A leaf spring throws a small hammer inside an asteroid rover. Its flat tail lies on a block, and this part holds the tail down.

Distances run back from the line where the leaf bends up off the block.

- Leaf: 10 mm wide, 0.4 mm thick, tail 11 mm long.
- Block: 10 mm wide, with M2 threads on the middle line at 4.8 and 9.0 mm. The cap screws' heads are 3.8 mm across.
- When cocked, the leaf is pulled down with 3.6 N, 40.3 mm in front of the line. When free it stands up to 13° above the block, and the bend must stay free to move.
- -80 to +80 °C, with one sharp blow in service.
- Needed: two a year.

The cocked leaf tries to lift its tail with 3.6 × 40.3 = 145 N·mm. At the nearer screw that is about 30 N, which two bare screw heads would put into 0.4 mm strip as point loads. The heads stand only 0.4 mm apart, so washers don't fit either. One plate under both does the job.

I cut it by laser from 1.5 mm stainless 304. For equal width it is (1.5/0.4)³ = 53 times as stiff as the leaf, so it stays flat and presses over nearly the whole tail.

It is 10 mm wide like the leaf. It starts 1 mm behind the bend line, which leaves the bend free, and ends at 12 mm, just past the tail. The corners have 1 mm radii, and the two holes are 2.2 mm for M2.

The part in build123d (millimetres):

```python
"""Leaf clamp."""

from build123d import *

LEAF_W = 10
LEAF_TAIL = 11
LEAF_SCREWS = (-9, -4.8)
CLEAR = {1.6: 1.8, 2: 2.2, 2.5: 2.7, 3: 3.2}


def span(x0, x1, y0, y1, radius=0, mode=Mode.ADD):
    """A rectangle between limits."""
    with Locations(((x0 + x1) / 2, (y0 + y1) / 2)):
        if radius:
            RectangleRounded(x1 - x0, y1 - y0, radius, mode=mode)
        else:
            Rectangle(x1 - x0, y1 - y0, mode=mode)


with BuildPart() as clamp:
    with BuildSketch():
        span(-LEAF_TAIL - 1, -1, -LEAF_W / 2, LEAF_W / 2, 1)
        with Locations(*[(x, 0) for x in LEAF_SCREWS]):
            Circle(CLEAR[2] / 2, mode=Mode.SUBTRACT)
    extrude(amount=1.5)

result = clamp.part
```
